- In the thumb linkage of a hand exoskeleton, this part turns a push link's thrust into the push on a coupler.
- Pivots, from the fixed pivot O at (0, 0): push link at (18, 0), coupler at (16.4, 13.9). All pins are 2.96 mm in diameter.
- At O it runs in a 2.2 mm slot whose floor is 2.7 mm below the pivot. The push link's fork has a 2.2 mm slot too. The coupler, 2 mm thick, lies beside this part on their common pin, which has 4.2 mm for both.
- It swings through 79°. At full bend, the line from O to the push link's pin stands 127° from the rearward horizontal.
- There it must stop on a fixed flat face, 2.0 mm below O's level and 9.5 to 14.5 mm ahead of O.
- Thrust: up to 42 N, which gives 0.56 N m about O at the stop.
- 20 a year, indoors.

All three pivots lie in one plane and each neighbour leaves about 2 mm, so this is a flat plate: 2 mm 6061-T6, laser-cut, with its bores drilled and reamed to 3 mm.

The eyes have a radius of 2.4 mm, which clears the slot's floor by 0.3 mm. Beside a bore they leave 2 x 0.9 x 2 = 3.6 mm², so 42 N gives about 12 MPa. O's eye carries more at the stop: the thrust, which rises by 5° there, and the flat's 43 N add up to about 63 N, or 17.5 MPa. 6061-T6 yields at about 275 MPa.

The stop shapes the outline. A hump with a 1.5 mm nose radius grows from the edge between O and the coupler's eye. It lands 13 mm ahead of O, inside the flat's 5 mm, and carries 0.56 N m/13 mm = 43 N. Because it is cut with the plate, the end of travel needs no separate piece or adjustment.

Two sides are hollowed at R29.5, and a three-cornered window opens the middle. Each bore has a 0.3 mm lead-in on one face for the pin.

The part in build123d (millimetres):

```python
"""Thumb rocker."""

from math import atan2, cos, degrees, dist, hypot, radians, sin, sqrt
from build123d import *

AXIS_Z = 19
BASE_T = 3
BRACKET_T = 1.5
OPEN_X = -134.5  # x of the push link's far pin when the thumb is straight
PIN_O, PIN_M = (-166.5, 6.5), (-178.5, -3)
LINK_T = 2
EYE_R = 2.4
BORE_D = 3
LEAD_IN = 0.3
ROCKER_BORES = (BORE_D,) * 3
PUSH_L = 20
FINGER = dict(OB=19, OC=24, BC=14, CD=30.5, E=(22.5, 18.5), D=(-17, 34.5), MP=34.5, EF=31.6, arch=22, hollow=28, toe=9.5, heel=8,
              width=21.4, room=19, slot=(-26, -11), travel=(-163.5, OPEN_X))
LITTLE = dict(FINGER, D=(-17.5, 33.5), MP=31.5, EF=28.8, arch=20, toe=7, slot=(-24, -9.5))
THUMB = dict(OB=18, OC=21.5, BC=14, CD=27.5, E=(22.5, 16.5), D=(-15, 30.5), MP=32, EF=28.9, arch=24, hollow=24, toe=9, heel=7.5,
             width=23.8, room=20.6, slot=(-24.5, -10), travel=(-157.5, OPEN_X))
KINDS = {"finger": FINGER, "little": LITTLE, "thumb": THUMB}
PIN_F = (-6.5, 12.5)
ROCKER_HOLLOW = 29.5
SPUR_L, SPUR_R = 13, 1.5  # the hump between O and the coupler's eye: how far ahead of O it lands on the fixed flat, at 60 degrees of bend, and its nose radius
DOWN = Rot(180, 0, 0)


def meet(p, r, q, s, side=1):
    """The point r from p and s from q, on the left (1) or right (-1) of p to q."""
    d = dist(p, q)
    along = (r * r - s * s + d * d) / (2 * d)
    return turned(p, heading(p, q), (along, side * sqrt(r * r - along * along)))


def heading(p, q):
    return degrees(atan2(q[1] - p[1], q[0] - p[0]))


def turned(origin, angle, p):
    c, s = cos(radians(angle)), sin(radians(angle))
    return (origin[0] + p[0] * c - p[1] * s, origin[1] + p[0] * s + p[1] * c)


def between(p, q, part):
    return (p[0] + (q[0] - p[0]) * part, p[1] + (q[1] - p[1]) * part)


def linkage(kind, slider_x):
    """Every pin of a digit as (x, z), and the bend of its two cuffs."""
    k, a = KINDS[kind], (slider_x, AXIS_Z)
    b = meet(PIN_O, k["OB"], a, PUSH_L)
    c = meet(PIN_O, k["OC"], b, k["BC"])
    d = meet(PIN_M, hypot(*k["D"]), c, k["CD"])
    knuckle = heading(PIN_M, d) % 360 - heading((0, 0), k["D"])
    e, p = turned(c, heading(c, d), k["E"]), turned(PIN_M, knuckle, (-k["MP"], 0))
    f = meet(p, hypot(*PIN_F), e, k["EF"])
    tip = heading(p, f) % 360 - heading((0, 0), PIN_F)
    return dict(A=a, B=b, C=c, D=d, E=e, F=f, M=PIN_M, O=PIN_O, P=p, knuckle=knuckle, tip=tip)


def link_face(pins, sides):
    """Eyes at the pins, counter-clockwise. Each side is straight (0), hollow (a radius) or arched (a negative radius)."""
    runs = []
    for p, q, radius in zip(pins, pins[1:] + pins[:1], sides):
        if radius:
            reach = abs(radius + EYE_R)
            centre = meet(p, reach, q, reach, -1 if radius > 0 else 1)
            part = EYE_R / (radius + EYE_R)
            crown = turned(centre, heading(centre, between(p, q, 0.5)), (abs(radius), 0))
            runs.append((between(p, centre, part), crown, between(q, centre, part)))
        else:
            start, end = (turned(e, heading(p, q), (0, -EYE_R)) for e in (p, q))
            runs.append((start, None, end))
    with BuildSketch() as face:
        with BuildLine():
            for pin, before, (start, crown, end) in zip(pins, runs[-1:] + runs[:-1], runs):
                first = heading(pin, before[2])
                ThreePointArc(before[2], turned(pin, first + (heading(pin, start) - first) % 360 / 2, (EYE_R, 0)), start)
                ThreePointArc(start, crown, end) if crown else Line(start, end)
        make_face()
    return face.sketch


def rounded(points, radius):
    with BuildSketch() as face:
        with BuildLine():
            Polyline(*points, close=True)
        make_face()
        fillet(face.vertices(), radius)
    return face.sketch


def tape_runs(wheels):
    """The straight runs of a line drawn round wheels (x, y, radius), here the hump's flanks; a negative radius turns it clockwise."""
    runs = []
    for (*p, r), (*q, s) in zip(wheels, wheels[1:]):
        length = sqrt(dist(p, q) ** 2 - (s - r) ** 2)
        way = heading(p, q) - degrees(atan2(s - r, length))
        runs.append((turned(p, way, (0, -r)), turned(q, way, (0, -s)), way))
    return runs


def bore_tool(d, depth):
    """What a pin's bore takes away: its mouth, with a lead-in, is at the origin, and it runs toward -z."""
    with BuildPart() as tool:
        with BuildSketch(Plane.XZ):
            with BuildLine():
                Polyline((0, 0), (d / 2 + LEAD_IN, 0), (d / 2, -LEAD_IN), (d / 2, -depth), (0, -depth), close=True)
            make_face()
        revolve(axis=Axis.Z)
    return tool.part


def rocker_pins(kind):
    k = KINDS[kind]
    return [(0, 0), (k["OB"], 0), meet((0, 0), k["OC"], (k["OB"], 0), k["BC"])]


def web_face(pins, sides, weights, size):
    """A three-eyed link with a three-cornered window."""
    middle = [sum(w * p[i] for w, p in zip(weights, pins)) for i in (0, 1)]
    with BuildSketch() as face:
        add(link_face(pins, sides))
        add(rounded([between(middle, p, size) for p in pins], 0.7), mode=Mode.SUBTRACT)
    return face.sketch


def rocker_face(kind):
    pins = rocker_pins(kind)
    with BuildSketch() as face:
        add(web_face(pins, (ROCKER_HOLLOW, 0, ROCKER_HOLLOW), (0.26, 0.38, 0.36), 0.5))
        if kind == "thumb":
            shut, z = heading(PIN_O, linkage(kind, THUMB["travel"][0])["B"]), BASE_T + BRACKET_T + SPUR_R - PIN_O[1]
            rear, crown, front = (turned((0, 0), -shut, p) for p in ((5 - SPUR_L, 1.2), (-SPUR_L, z), (-4 - SPUR_L, 3.2)))
            runs = tape_runs([(*front, 0), (*crown, SPUR_R), (*rear, 0)])
            with BuildLine():
                Polyline(runs[0][1], front, rear, runs[1][0])
                RadiusArc(runs[1][0], runs[0][1], SPUR_R)
            make_face()
    return face.sketch


face = rocker_face("thumb")
pins = rocker_pins("thumb")
bores = ROCKER_BORES

with BuildPart() as link:
    extrude(face, LINK_T / 2, both=True)
    add([Pos(*pin, -LINK_T / 2) * DOWN * bore_tool(bore, LINK_T) for pin, bore in zip(pins, bores)], mode=Mode.SUBTRACT)

result = link.part
```
